A motor pod sits on the end of a round arm tube. Its neck is closed round the tube at the outer end, but over the inner 27 mm it is only a lower half-seat. This part closes that half and grips the tube.
- Tube: 34.925 mm outside. Datum: its axis, x along it, z up, origin midway along the half-seat.
- The pod's half-seat ends at z 0. Its lugs reach y ±27 and have M3 threads at (±5.5, ±22.5).
- The tube has slight play in the pod's bore, which the grip must take up.
- Thrust of 140 N acts 57 mm beyond the tube's end and levers the tube against this part with about 220 N, upward.
- Spray, wash water and vibration.
- 4,000 a year.

The shape is the same all along the tube, so I have it extruded in 6063-T6 and sawn to length. Only four 3.4 mm holes remain to be drilled. A casting would need its own die and draft on its end faces.

The part is 26 mm long with its holes in the middle, which leaves 0.5 mm to the end of the closed neck. If it filled the 27 mm half-seat it would have no clearance there, and a long cut, or paint on the pod, would push its holes off the threads.

The seat has the tube's own radius. The underside stops at z 0.5, so a gap stays open over the lugs and the screws press on the tube instead of on the pod. Four M3 screws share 220 N, 55 N each, which is little beside their preload.

The arch is 3.5 mm thick over the tube. The ears are 53 mm wide and end at z 9, where the arch with its corner radius reaches 19.3 mm from the middle. A 5.5 mm screw head at 22.5 mm therefore clears it by about 0.5 mm. The section's corners are rounded by 0.5 mm, and the part is anodised against the spray.

The part in FreeCAD (millimetres):

```python
"""Clamp cap."""

import math
import FreeCAD as App
import Part
from FreeCAD import Vector

M3_CLEAR = 3.4
TUBE_D = 34.925
NECK_END = -107
NECK_STEP = -80
CLAMP_X = (-99, -88)
CLAMP_Y = 22.5
CLAMP_HALF = 27
CLAMP_GAP = 0.5
CLAMP_TOP = 9
CLAMP_D = 42
CLAMP_PLAY = 0.5


def corners(x, y):
    return [(x, y), (-x, y), (-x, -y), (x, -y)]


CLAMP_L = NECK_STEP - NECK_END - 2 * CLAMP_PLAY  # room for a long cut and the pod's paint

x0 = -CLAMP_L / 2
side = CLAMP_HALF - 0.5
outer = math.sqrt((CLAMP_D / 2) ** 2 - CLAMP_TOP ** 2)
inner = math.sqrt((TUBE_D / 2) ** 2 - CLAMP_GAP ** 2)

right = Part.makePolygon([
    Vector(x0, inner, CLAMP_GAP),
    Vector(x0, side, CLAMP_GAP),
    Vector(x0, side, CLAMP_TOP),
    Vector(x0, outer, CLAMP_TOP),
])
crown = Part.Arc(
    Vector(x0, outer, CLAMP_TOP),
    Vector(x0, 0, CLAMP_D / 2),
    Vector(x0, -outer, CLAMP_TOP),
).toShape()
left = Part.makePolygon([
    Vector(x0, -outer, CLAMP_TOP),
    Vector(x0, -side, CLAMP_TOP),
    Vector(x0, -side, CLAMP_GAP),
    Vector(x0, -inner, CLAMP_GAP),
])
seat = Part.Arc(
    Vector(x0, -inner, CLAMP_GAP),
    Vector(x0, 0, TUBE_D / 2),
    Vector(x0, inner, CLAMP_GAP),
).toShape()

section = Part.Face(Part.Wire(right.Edges + [crown] + left.Edges + [seat]))
cap = section.extrude(Vector(CLAMP_L, 0, 0))
cap = cap.makeFillet(0.5, [e for e in cap.Edges if e.BoundBox.XLength > CLAMP_L / 2])

for x, y in corners((CLAMP_X[1] - CLAMP_X[0]) / 2, CLAMP_Y):
    cap = cap.cut(Part.makeCylinder(M3_CLEAR / 2, CLAMP_TOP + 1, Vector(x, y, 0)))

result = cap
Part.show(result)
```
